This is the stator core for the motor of a turbomolecular pump: 1,200 W at 27,000 rpm, 0.42 Nm. A two-pole magnet, 30 mm long, turns inside it under a sleeve 44 mm across. The shaft floats, and can drop 0.15 mm sideways.

The winding has three phases of 0.75 mm strands, laid in from the bore. Its end turns must stay within 41 mm of the axis.

The core slides into a 112 mm column bore and sits level with the magnet, between two sleeves 106 to 112 mm across whose faces are 30 mm apart. Keep three 9 mm ways for the column's leads at 47.5 mm radius, at 45, 225 and 315°. A 4 mm aligning rod runs through at 45 mm radius and 135°.

Expect 100 °C at the winding, and chlorine and fluorine compounds when the nitrogen purge fails. Quantity: 500 a year.

A two-pole magnet at 27,000 rpm takes the field through 27,000 / 60 = 450 full cycles a second, so the iron is built from 0.2 mm sheets to limit eddy currents. A core takes 150 of them, 75,000 a year, enough for a stamping die. The bonded stack is ground to size.

Twelve slots give each phase two slots per pole, which spreads its field more evenly than one would. Each 5.5 mm tooth gathers the flux of 12 mm of bore, 2.2 times the density in the gap. The ring behind the slots carries half the magnet's flux each way. Beside a lead way 10 mm of it remains, against a bore radius of 23 mm, or 2.3 times. Teeth and ring are thus loaded about equally.

Slot mouths of 2.5 mm let the 0.75 mm strands in from the bore. The 46 mm bore leaves 1 mm round the sleeve, so a landing cannot touch it. Stoved epoxy keeps exhaust off the iron.

CAD program (CadQuery, mm):

```python
"""Motor core."""

from math import cos, radians, sin
import cadquery as cq

CORE_R = 56
WIREWAY_R = 47.5
WIREWAY_D = 9
WIREWAYS = 45, 225, 315  # angles: each kind of lead has its own
KEY_AT = (45, 135)
KEY_HOLE_D = 4.1
MOTOR_H = 30
MOTOR_BORE_R = 23
MOTOR_SLOTS = 12
MOTOR_SLOT_R = (25, 37)
TOOTH_W = 5.5


def polar(r, angle):
    return r * cos(radians(angle)), r * sin(radians(angle))


FIT_R = CORE_R - 0.03  # of all that slides into the column


def slots(inner, outer, count, tooth, height):
    teeth = (
        cq.Workplane("XY")
        .polarArray(outer / 2 + 1, 0, 360, count)
        .box(outer, tooth, height, centered=(True, True, False))
    )
    return cq.Workplane("XY").circle(outer).circle(inner).extrude(height).cut(teeth)


def core(height, bore, room):
    return (
        cq.Workplane("XY")
        .circle(FIT_R)
        .circle(bore)
        .pushPoints([polar(WIREWAY_R, a) for a in WIREWAYS])
        .circle(WIREWAY_D / 2)
        .pushPoints([polar(*KEY_AT)])
        .circle(KEY_HOLE_D / 2)
        .extrude(height)
        .cut(room)
    )


openings = (
    cq.Workplane("XY")
    .polarArray(MOTOR_BORE_R + 1, 180 / MOTOR_SLOTS, 360, MOTOR_SLOTS)
    .rect(4, 2.5)
    .extrude(MOTOR_H)
)
room = slots(*MOTOR_SLOT_R, MOTOR_SLOTS, TOOTH_W, MOTOR_H).union(openings)

result = core(MOTOR_H, MOTOR_BORE_R, room)
```
